This lid closes the rear electronics bay of a camera helicopter against rain and immersion (IP67); 150 are needed a year. The bay is 134 × 74 mm outside, and takes six M2.5 screws at x = −62, 0 and 62, y = ±32 from its centre, on a 1 mm silicone gasket that wants a squeeze of a fifth. On top the lid carries a satellite antenna with an O-ring in its 32 mm base at x = 26, whose jack has a 1/4-36 UNS thread 5 mm long, and a sealed M12 push switch with a 14 mm flange at x = 52; underneath, a receiver of 46 × 40 mm is stuck on at x = −32.

The lid has to be stiff between its screws, light, and flat where things seal. I mill it from 6061-T6 to a thickness of 5 mm: ribs and outline first, then the underside. There a recess 0.8 mm deep leaves a rim 1 mm wide. The rim lands on the bay, so the gasket is squeezed from 1 to 0.8 mm and no further, however hard the screws are driven. Between the screws it keeps that squeeze only where the lid is too stiff to bow.

Nine grooves, 3.5 mm wide and 2.5 deep, take out weight and leave 2 mm ribs over a 1.7 mm floor. They stop at x = 4, because the antenna's base begins at x = 10 and needs a plain face, as does the switch. Notches sink the six screw heads to the same depth as the grooves.

At the front the grooves start at x = −55, which leaves a plain bar 12 mm wide along that edge and adds under 3 g. If they ran out through the edge, their 1.7 mm floor would have a fifteenth of the bending stiffness of the plain 4.2 mm lid between the two front screws, 64 mm apart. The gasket could push the edge up there and lose its squeeze, and with it the seal. Squeezed by a fifth, a soft gasket 3 mm wide pushes with about 1 N per mm of edge. Taken alone and loose at its ends, the bar then bows by 5 × 1 × 64⁴ / (384 × 69 000 × 74) = 0.04 mm, and the gasket keeps 0.16 mm of its 0.2 mm squeeze.

Above the recess the lid is only 4.2 mm thick, less than the jack's 5 mm thread. A 14 mm boss reaches down below the lid there and makes the threaded hole 8 mm long. The receiver sits on the flat floor of the recess.

CAD program (CadQuery, mm):

```python
"""Tail lid."""

import math
import cadquery as cq

BEAM = 37
LID_T, LID_SEAT, LID_INSET, RIB_PITCH = 5, 2.5, 5, 5.5
GASKET_ROOM = 0.8
FRONT_BAR = 12  # left plain, so that the gasket doesn't bow the lid up between its front screws
TAIL_BAY = (295, 134, BEAM, 0)
STUB_X = 321
SWITCH_X = 347
SMA_D = 6.35
JACK_SEAT = 8
SIDES = (-1, 1)

middle, length, half, _ = TAIL_BAY
lid_screws = [(x, s * (half - LID_INSET)) for x in (LID_INSET - length / 2, 0, length / 2 - LID_INSET) for s in SIDES]


def bay_plate(inset, thickness):
    return (
        cq.Workplane("XY")
        .rect(length - 2 * inset, 2 * (half - inset))
        .extrude(thickness)
        .edges("|Z")
        .fillet(2.6)
    )


def bay_lid(ribs_end):
    """A ribbed lid with a recess for its gasket, and notches that sink its screws."""
    count = int((half - 12) / RIB_PITCH)
    ribs_start = FRONT_BAR - length / 2
    grooves = (
        cq.Workplane("XY", origin=((ribs_start + ribs_end) / 2, 0, LID_SEAT))
        .rarray(1, RIB_PITCH, 1, 2 * count + 1)
        .rect(ribs_end - ribs_start, 3.5)
        .extrude(LID_T - LID_SEAT)
        .edges("|Z")
        .fillet(1.7)
    )
    notches = (
        cq.Workplane("XY", origin=(0, 0, LID_SEAT))
        .pushPoints([(x, y + math.copysign(3.25, y)) for x, y in lid_screws])
        .rect(7, 13.5)
        .extrude(LID_T - LID_SEAT)
        .edges("|Z")
        .fillet(2.6)
    )
    return bay_plate(0, LID_T).cut(bay_plate(1, GASKET_ROOM)).cut(grooves).cut(notches)


stub_seat = (
    cq.Workplane("XY", origin=(STUB_X - middle, 0, LID_T - JACK_SEAT))
    .circle(14 / 2)
    .extrude(JACK_SEAT)
)

result = (
    bay_lid(4)
    .union(stub_seat)
    .copyWorkplane(cq.Workplane("XY", origin=(0, 0, LID_T)))
    .pushPoints(lid_screws)
    .hole(2.9, LID_T)
    .pushPoints([(STUB_X - middle, 0)])
    .hole(SMA_D, JACK_SEAT)
    .pushPoints([(SWITCH_X - middle, 0)])
    .hole(12.2, LID_T)
)
```
